Design the hook that a loaded barbell lies in, on the front of a squat rack's upright. Datum is the axis of the pin it hangs from. The pin's 30 mm head is joined into this part and takes all its load. The part's back stands 7 mm off the upright, and a 6 mm steel channel that wraps the upright is joined to that back from 67 to 137 mm below the pin. The barbell's shaft is 28 to 29 mm and presses with 2,225 N, at worst against the front lip. ISO 20957-4 wants the lip 20 to 40 mm above where the shaft lies. Plastic liners 8 mm thick, each with two M6 screws, cover the back and the seat. The shaft should settle at the back by itself. The part will be knocked daily. 4,000 a year.

One strip of plate, 70 × 10 mm, bent into back, seat and lip, has no weld in the main load path except at the pin. The weakest section is beside the 30.4 mm pin hole, 39.6 mm wide. With the shaft at the lip it sees 2,225 × 94 / 660 = 317 MPa, so S235 would yield and I use S355. Ordinary S355 may crack at a 16 mm inside radius in this thickness, so it is ordered in the cold-forming grade S355MC.

The back reaches 182 mm below the pin, which puts the seat clear of the channel. The seat has a 66 mm flat and leans back 2°, so the shaft rolls to the back from anywhere on the liner. Against the lip, the shaft's centre is 74 mm from the flat's rear end. A liner only as long as the flat would let it drop off the front edge, and it would have to climb 1.3 mm to roll back. So I ask the seat liner's designer for a length of 75 mm, with the underside bevelled 3 mm high over the last 9 mm to clear the bend. On that liner the shaft rolls back from the lip too. The lip turns up a further 50° and ends 22 mm above the shaft's resting place on the liner.

Liner screws go into tapped M6 holes. Corners at the top and lip are rounded to 6 mm. Laser, press brake and tapping come first, then welding and powder coat.

The model, in FreeCAD:

```python
"""Cup cradle. The back is y = 0, the pin's axis is y."""

import math
import FreeCAD as App
import Part
from FreeCAD import Vector

PLATE, HEAVY, LIGHT = 8, 10, 6  # steel plate
BEND_R = {LIGHT: 8, PLATE: 10, HEAVY: 16}  # inside radius of a bend in each
CORNER = 6  # corners that hands meet
M6 = (6, 10)
SCREW_D = M6[0]
CUP_W, CUP_TOP, CUP_DROP, CUP_SEAT = 70, 30, 182, 66  # the seat takes a 28 to 29 mm barbell shaft
LIP_L, LIP_ANGLE = 28, 50  # the lip stands 22 mm over the barbell's resting place; ISO 20957-4 asks for 20 to 40
SEAT_TILT = 2  # the barbell rolls to the back
PIN_HOLE = 30.4
BACK_SCREWS = (68, 156)  # down from the cup's top
SEAT_SCREWS = (19, 51)  # forward from the seat's rear end
HEEL = HEAVY + BEND_R[HEAVY]  # outside radius of the cradle's bends
BACK_L = CUP_TOP + CUP_DROP - HEEL


def polar(start, length, angle):
    """The point at a length and an angle from start, in the YZ plane."""
    a = math.radians(angle)
    return (start[0] + length * math.cos(a), start[1] + length * math.sin(a))


def line(start, end):
    """A straight edge of the profile, on the cradle's left side."""
    x = -CUP_W / 2
    return Part.LineSegment(Vector(x, *start), Vector(x, *end)).toShape()


def bend(centre, radius, start, end):
    """An arc of the profile about a bend's centre, from angle to angle."""
    points = [polar(centre, radius, a) for a in (start, (start + end) / 2, end)]
    return Part.Arc(*[Vector(-CUP_W / 2, *p) for p in points]).toShape()


r = BEND_R[HEAVY]
seat_down = -90 - SEAT_TILT  # square to the seat
lip_down = seat_down - LIP_ANGLE  # square to the lip
lip_out = 180 - SEAT_TILT - LIP_ANGLE  # along the lip

# centres of the two bends
heel = (-HEEL, CUP_TOP - BACK_L)
knee = polar(heel, CUP_SEAT, 180 - SEAT_TILT)

SEAT_UP = Vector(0, math.sin(math.radians(SEAT_TILT)), math.cos(math.radians(SEAT_TILT)))
seat_rear = polar(heel, r, seat_down)

tip_outside = polar(polar(knee, HEEL, lip_down), LIP_L, lip_out)
tip_inside = polar(polar(knee, r, lip_down), LIP_L, lip_out)

profile = Part.Wire([
    line((0, CUP_TOP), polar(heel, HEEL, 0)),
    bend(heel, HEEL, 0, seat_down),
    line(polar(heel, HEEL, seat_down), polar(knee, HEEL, seat_down)),
    bend(knee, HEEL, seat_down, lip_down),
    line(polar(knee, HEEL, lip_down), tip_outside),
    line(tip_outside, tip_inside),
    line(tip_inside, polar(knee, r, lip_down)),
    bend(knee, r, lip_down, seat_down),
    line(polar(knee, r, seat_down), seat_rear),
    bend(heel, r, seat_down, 0),
    line(polar(heel, r, 0), (-HEAVY, CUP_TOP)),
    line((-HEAVY, CUP_TOP), (0, CUP_TOP)),
])
cradle = Part.Face(profile).extrude(Vector(CUP_W, 0, 0))

# the corners of the back's top and of the lip's tip
corners = [
    e for e in cradle.Edges
    if isinstance(e.Curve, Part.Line) and abs(e.Length - HEAVY) < 0.01
]
cradle = cradle.makeFillet(CORNER, corners)

holes = [Part.makeCylinder(PIN_HOLE / 2, HEAVY, Vector(0, 0, 0), Vector(0, -1, 0))]

# tapped M6
for d in BACK_SCREWS:
    holes.append(Part.makeCylinder(SCREW_D / 2, HEAVY, Vector(0, -HEAVY, CUP_TOP - d), Vector(0, 1, 0)))
for d in SEAT_SCREWS:
    start = Vector(0, *polar(seat_rear, d, 180 - SEAT_TILT))
    holes.append(Part.makeCylinder(SCREW_D / 2, HEAVY, start, SEAT_UP * -1))

for hole in holes:
    cradle = cradle.cut(hole)

result = cradle
Part.show(result)
```
